- Joins two frame beams of a spraying drone and carries a folding rotor arm and a landing leg.
- Datum: frame middle; x right, u forward along the frame, w up from it. The frame climbs 17° forward.
- Side beam: 50 mm high, w = ±25; ends at u = -178; outer face x = 185; M6 at (u, w) = (-72, 0), (-118.5, 9.6), (-141.5, -9.6). The last two also hold the leg.
- Rear beam: 50 mm high, w = ±25; ends at x = 145; outer face u = -245; M6 at x = 100 and 130, w = ±12.
- Arm joint's centre: x 214, u -244, w 12. Measured from level, not from the frame, the arm points 40° behind straight right and rises 5.5°.
- From that centre, along the arm and square to it: 10 mm hinge pin 12 mm outboard and 38 mm forward, its bushed knuckle 42 mm high, with a 14 mm sleeve round the pin above it; M10 lock catch 15 mm inboard on the rear side, M5 x 0.5 sensor beside it.
- Hose and leads pass through a 36 mm way. The arm folds forward 131° to a stop.
- Load: 269 N upward, 755 mm out.
- Spray and rain. 20,000 a year.

The arm brings 269 x 0.755 = 203 N m to a joint that is skewed to both beams. Milling such a shape from solid would waste most of the block, so I die-cast it in A380 and cut only ears and holes.

The body is a cup, 66 x 58 mm at the joint with 6 mm walls, that widens inward by 1.5 degrees and leaves the die along the arm. As a box it sees only about 9 MPa. From it one wing, 6 mm thick, lies on the side beam, and another, 7 mm, on the rear beam. Their filleted roots are the weak place: I estimate 150 MPa against a yield near 160, so a load test must come first.

Two 7 mm ears hold the pin. The upper is reamed to 14 mm for the sleeve, the lower to 10 mm. A ribbed ledge beyond them stops the folded arm. The cup's 5 mm front plate has the 36 mm cable way.

CAD program (CadQuery, mm):

```python
"""Rear right corner. Its origin is the arm joint's centre: X outward along the arm, Y forward and square to it, Z up."""

import math
import cadquery as cq

X, Y, Z = (1, 0, 0), (0, 1, 0), (0, 0, 1)
SIDES = (1, -1)
DRAFT = 1.5
CLEAR = {6: 6.6}  # ISO 273 clearance holes
REAR_ARM = dict(x=785, y=-714, heading=-40, rise=5.5, roll=-1)
MOTOR_HEIGHT, MOTOR_ABOVE_ARM = 585, 75
ARM_LENGTH = 755
FRAME_HEIGHT, FRAME_SLOPE = 498, 17
BEAM_H = 50
FRAME_HALF, FRAME_REAR = 185, -245  # outer faces
SIDE_BEAM_REAR, CROSS_BEAM_HALF = -178, 145
CROSS_BOLTS = [(x, s * 12) for x in (130, 100) for s in SIDES]  # x, w
WING_T, WING_EDGE = 6, 12
CROSS_WING_T, WING_FILLETS, WING_POCKET, POCKET_STEP = 7, (3, 10), 30, 1
CROSS_END_GAP, SIDE_END_GAP, BAY_R, BAY_LEAN, WING_TAPER = 4, 2, 6, 3, 5  # lean and taper in degrees
REAR_WING_BOLT = -72  # u
PIVOT = (12, 38)
PIN_D = 10
THRUST_D = 14
EAR_IN = 21
EAR_OUT = 28
FOLD_LEDGE = 25
CUP_Y, CUP_HALF, CUP_PLATE = (-38, 28), 29, 5
CABLE_WAY, CUP_WALL, CUP_FILLET, CATCH_WALL, SOCKET_ROOM = 36, 6, 5, 6, 24
CATCH_X = -15
DETECTOR_AT = (-23.5, 13.3)
REAR_LEG = dict(u=-130, rake=-33)
TANG_BOLT = 15


def tan(degrees):
    return math.tan(math.radians(degrees))


def pos(x=0, y=0, z=0):
    return cq.Location((x, y, z))


def turn(axis, degrees):
    return cq.Location((0, 0, 0), axis, degrees)


# The middle of the hinge's joint face: X along the arm, Z along the motor shaft
HINGE = (
    pos(REAR_ARM["x"], REAR_ARM["y"], MOTOR_HEIGHT)
    * turn(Z, REAR_ARM["heading"])
    * turn(Y, -REAR_ARM["rise"])
    * turn(X, REAR_ARM["roll"])
    * pos(-ARM_LENGTH, 0, -MOTOR_ABOVE_ARM)
)
# The frame as the arm's hinge sees it
FRAME = HINGE.inverse * pos(0, 0, FRAME_HEIGHT) * turn(X, FRAME_SLOPE)
BEAMS = cq.Plane(FRAME)
ACROSS = cq.Location(cq.Plane.named("YZ"))
CATCH_FACE = pos(0, CUP_Y[0], 0) * turn(Z, DRAFT) * turn(X, 90)
CATCH_SEAT = CATCH_FACE * pos(CATCH_X)

leg_angle = math.radians(REAR_LEG["rake"] - FRAME_SLOPE)
WING_BOLTS = [
    (REAR_LEG["u"] + s * TANG_BOLT * math.sin(leg_angle), -s * TANG_BOLT * math.cos(leg_angle)) for s in SIDES
] + [(REAR_WING_BOLT, 0)]  # u, w


def slab(length, width, r, x0, x1, y=0.0, corners=None):
    """A block with round corners, of that size at x0, that widens back to x1 by the draft."""
    grown = (x0 - x1) * tan(DRAFT)
    face = cq.Sketch().rect(length + 2 * grown, width + 2 * grown)
    if r:
        face = face.vertices(corners).fillet(r + grown)
    return cq.Workplane("YZ", origin=(x1, y, 0)).placeSketch(face).extrude(x0 - x1, taper=DRAFT)


def wing_outlines(less=0.0):
    """Both wings as seen along the arm, at the joint face and past their tips."""
    tips = [
        (FRAME_HALF, REAR_WING_BOLT + WING_EDGE),
        (FRAME_HALF, FRAME_REAR),
        (CROSS_BOLTS[-1][0] - WING_EDGE - 4, FRAME_REAR),
    ]
    rim = [(FRAME * pos(x, u, s * BEAM_H / 2)).toTuple()[0] for s in SIDES for x, u in tips[::s]]
    wire = cq.Wire.makePolygon([cq.Vector(p[1], p[2], 0) for p in rim], close=True)
    return [
        wire.offset2D(more - less, "intersection")[0].moved(pos(0, 0, x)) for x, more in ((-2, -0.5), (-190, 3))
    ]


# The cup
corner = slab(CUP_Y[1] - CUP_Y[0], 2 * CUP_HALF, CUP_FILLET, 0, -90, sum(CUP_Y) / 2, corners="<X")

# All within the wings' outer faces; past the cross beam's end its wing thins to clear the lock's hook
outer = FRAME_HALF + WING_T
knee = (CROSS_BEAM_HALF + CROSS_END_GAP, FRAME_REAR - CROSS_WING_T)
wing_wedge = (
    cq.Workplane(BEAMS)
    .polyline([(outer, 300), (-300, 300), (-300, knee[1]), knee, (outer, knee[1] + (outer - knee[0]) * tan(WING_TAPER))])
    .close()
    .extrude(300, both=True)
)
wings = cq.Solid.makeLoft([w.fillet2D(6, w.Vertices()) for w in wing_outlines()]).moved(ACROSS)
corner = corner.union(cq.Workplane(obj=wings).intersect(wing_wedge))

# The wings' roots along the cup's sides
corner = corner.edges(cq.selectors.BoxSelector((-85, -42, 8), (-15, -37, 22))).fillet(WING_FILLETS[0])
corner = corner.edges(cq.selectors.BoxSelector((-85, 27, -20), (-40, 33, -5))).fillet(WING_FILLETS[1])

# The fold ledge and its gussets
edge, lip = PIVOT[1] + PIVOT[0], PIVOT[1] + FOLD_LEDGE
ledge = (
    cq.Workplane("XY")
    .polyline([(0, 20), (0, lip + 2), (-4.2, lip + 2), (-5.6, 20)])
    .close()
    .extrude(40, both=True)
    .intersect(slab(60, 2 * CUP_HALF - 0.7, 0, 0, -8, lip - 30))
)
corner = corner.union(ledge)
gusset = (
    cq.Workplane("XZ", origin=(-15, CUP_Y[1] - 2, 0))
    .rect(28, 5.5)
    .workplane(offset=CUP_Y[1] - 2 - (lip - 0.5))
    .center(12, 0)
    .rect(4, 4)
    .loft()
)
for z in (-21, 0, 21):
    corner = corner.union(gusset.translate((0, 0, z)))


def on_ear(degrees):
    a = math.radians(degrees)
    return PIVOT[0] + PIVOT[0] * math.cos(a), PIVOT[1] + PIVOT[0] * math.sin(a)


# The ears, drafted at their roots and machined flat beyond
ear = (
    cq.Workplane("XY")
    .moveTo(0, edge)
    .lineTo(PIVOT[0], edge)
    .threePointArc(on_ear(7.5), on_ear(-75))
    .lineTo(0, 23)
    .close()
    .extrude(40, both=True)
)
for s in SIDES:
    stock = (
        cq.Workplane("YZ", origin=(0, PIVOT[1], s * (EAR_IN + EAR_OUT) / 2))
        .rect(60, EAR_OUT - EAR_IN + 1.2)
        .extrude(2 * PIVOT[0] + 1, taper=1)
    )
    corner = corner.union(ear.intersect(stock))
    for z in (EAR_IN - 1, EAR_OUT + 1):
        corner = corner.cut(cq.Workplane("XY", origin=(15.5, PIVOT[1], s * z)).box(30, 40, 2))

# The cup's inside
corner = corner.cut(
    slab(
        CUP_Y[1] - CUP_Y[0] - CUP_WALL - CATCH_WALL + 0.26,
        2 * (CUP_HALF - CUP_WALL),
        CUP_FILLET,
        -CUP_PLATE,
        -120,
        (sum(CUP_Y) + CATCH_WALL - CUP_WALL) / 2,
    )
)
r = SOCKET_ROOM / 2  # room for a socket on the catch's nut, past the soft lip of a grommet that lines the cable way
socket_room = (
    cq.Workplane("XZ")
    .polyline([(0, 0.5), (r - 1, 0.5), (r, 1.5), (r, 16), (r - 3, 20), (0, 20)])
    .close()
    .revolve(360, (0, 0, 0), (0, 1, 0))
)
corner = corner.cut(socket_room.val().moved(CATCH_SEAT * pos(0, 0, -CATCH_WALL) * turn(X, 180)))

# They core out the wings' roots from within the cup's mouth
corner_pockets = (
    cq.Workplane(obj=cq.Solid.makeLoft(wing_outlines(WING_T)).moved(ACROSS))
    .intersect(slab(150, WING_POCKET, 0, 0, -120))
    .intersect(
        cq.Workplane(BEAMS)
        .center(FRAME_HALF - POCKET_STEP - 250, FRAME_REAR + POCKET_STEP + 250)
        .box(500, 500, 500)
    )
)
corner = corner.cut(corner_pockets)

# All within the beams' outer faces but the corner between their ends, where the cup runs on as a closed box from wing to wing
x, u = CROSS_BEAM_HALF + CROSS_END_GAP, SIDE_BEAM_REAR - SIDE_END_GAP
along = cq.Vector(FRAME_HALF - x, u - FRAME_REAR, 0)
mouth = along.cross(cq.Vector(0, 0, 1)).normalized() - cq.Vector(0, 0, tan(BAY_LEAN))
beyond_mouth = cq.Workplane(cq.Plane((x, FRAME_REAR, -BEAM_H / 2), along, mouth)).rect(400, 400).extrude(100)
corner_bay = (
    cq.Workplane("XY", origin=(FRAME_HALF - 200, FRAME_REAR + 200, 0))
    .box(400, 400, 300)
    .cut(beyond_mouth)
    .edges(cq.selectors.BoxSelector((x - 5, FRAME_REAR - 5, -1), (FRAME_HALF + 5, u + 5, 1)))
    .fillet(BAY_R)
)
corner = corner.cut(corner_bay.val().moved(FRAME))

# All that lies past the end of the wing on the cross beam
corner_tip = cq.Workplane(BEAMS).center(CROSS_BOLTS[-1][0] - WING_EDGE - 250, 0).box(500, 1500, 500)
corner = corner.cut(corner_tip)

# Bolts to the side beam and the cross beam
side_face = cq.Plane(FRAME * cq.Location(cq.Plane.named("YZ", (FRAME_HALF + WING_T + 3, 0, 0))))
cross_face = cq.Plane(FRAME * cq.Location(cq.Plane.named("XZ", (0, FRAME_REAR - CROSS_WING_T - 3, 0))))
corner = corner.copyWorkplane(cq.Workplane(side_face)).pushPoints(WING_BOLTS).hole(CLEAR[6], WING_T + 3)
corner = corner.copyWorkplane(cq.Workplane(cross_face)).pushPoints(CROSS_BOLTS).hole(CLEAR[6], CROSS_WING_T + 3)

# Hinge pin and thrust washer
pivot = cq.Workplane("XY", origin=(PIVOT[0], PIVOT[1], EAR_OUT))
corner = corner.copyWorkplane(pivot).hole(PIN_D, 2 * EAR_OUT + 5)
corner = corner.copyWorkplane(pivot).cskHole(THRUST_D, THRUST_D + 0.8, 90, EAR_OUT - EAR_IN + 5)

# Cable way, catch and detector
detector_seat = CATCH_FACE * pos(*DETECTOR_AT)
corner = corner.copyWorkplane(cq.Workplane("YZ")).hole(CABLE_WAY, CUP_PLATE + 1.5)
corner = corner.copyWorkplane(cq.Workplane(cq.Plane(CATCH_SEAT))).hole(10.1, CATCH_WALL + 4)
corner = corner.copyWorkplane(cq.Workplane(cq.Plane(detector_seat))).hole(5, CATCH_WALL + 2)

result = corner
```
